Pallets are pushed along this rail into their place beside a palletizing machine. It steers them and holds the sensor that reports them. One stands on each side of the machine; we buy 600 a year and want one part for both sides.

Take y = 0 at the pallet's front end and heights from the floor. The pallet is 1200 mm long and 144 mm high.

- Two brackets carry the rail from behind. They are 62 mm high, centred at 104 mm, and have 9 mm holes at that height at y = 290, 360, 930 and 1000.
- The sensor has an M18 x 1 body. It must look at the pallet's front block, y = 0 to 145, from behind the sliding face.

Nothing may stand out of the face that the pallet rubs on. Expect knocks from pallet trucks.

I make the rail a channel, laser cut and folded from 4 mm S235. Its web is the sliding face, 82 mm high and 1200 mm long, and spans 63 to 145 mm above the floor. The 36 mm flanges point away from the pallet and stiffen the web between the brackets, whose holes leave 570 mm unsupported. The flat between the bends is 66 mm, so a 62 mm bracket lies fully against it.

Screw heads would catch the pallet. Instead, M8 studs are pressed flush into four 8 mm holes and their nuts go on behind the brackets.

The sensor screws into a thread in the web at y = 115, within the front block's length.

Every hole in the web lies on its centreline and both flanges are alike. Turned upside down, the same rail therefore fits the other side. It is powder coated yellow.

The part in FreeCAD (millimetres):

```python
"""Pallet guide. Its web lies on z = 0, y runs along the pallet, and x = 0 is 104 mm above the floor."""

import FreeCAD as App
import Part
from FreeCAD import Vector

GUIDE_Y0 = 0
GUIDE_L = 1200
GUIDE = (82, 36)
GUIDE_T = 4
BRACKET_YS = (260, 900)
BRACKET_SCREWS = (30, 100)
GUIDE_HOLE_Y = 56
LIP_HOLE = (6.6, 20)
SENSOR_Y, GUIDE_STUD = 115, (8, 20)  # the sensor sees the front block of an EN 13698-1 pallet, 0 to 145; the studs lie flush in the guide's sliding face


def rounded_bar(width, height, z, r):
    """A bar along y, centred on x = 0, with its two lower long edges rounded."""
    bar = Part.makeBox(width, GUIDE_L, height, Vector(-width / 2, GUIDE_Y0, z))
    edges = [e for e in bar.Edges if e.BoundBox.YLength > GUIDE_L / 2 and e.CenterOfMass.z < z + height / 2]
    return bar.makeFillet(r, edges)


h, lip = GUIDE
outside = rounded_bar(h, lip, 0, 2 * GUIDE_T)
inside = rounded_bar(h - 2 * GUIDE_T, lip - GUIDE_T, GUIDE_T, GUIDE_T)
guide = outside.cut(inside)

# sloped front corners of both lips
cut = [(0, lip), (25, lip), (0, 16)]
points = [Vector(-h / 2, GUIDE_Y0 + y, z) for y, z in cut]
corner = Part.Face(Part.makePolygon(points + points[:1])).extrude(Vector(h, 0, 0))
guide = guide.cut(corner)

holes = []
for d, ys in ((GUIDE_STUD[0], [y + s for y in BRACKET_YS for s in BRACKET_SCREWS]), (18, [SENSOR_Y]), (14, [GUIDE_HOLE_Y])):
    for y in ys:
        holes.append(Part.makeCylinder(d / 2, GUIDE_T, Vector(0, y, 0)))
holes.append(Part.makeCylinder(LIP_HOLE[0] / 2, h, Vector(-h / 2, GUIDE_HOLE_Y, LIP_HOLE[1]), Vector(1, 0, 0)))
for hole in holes:
    guide = guide.cut(hole)

result = guide
Part.show(result)
```
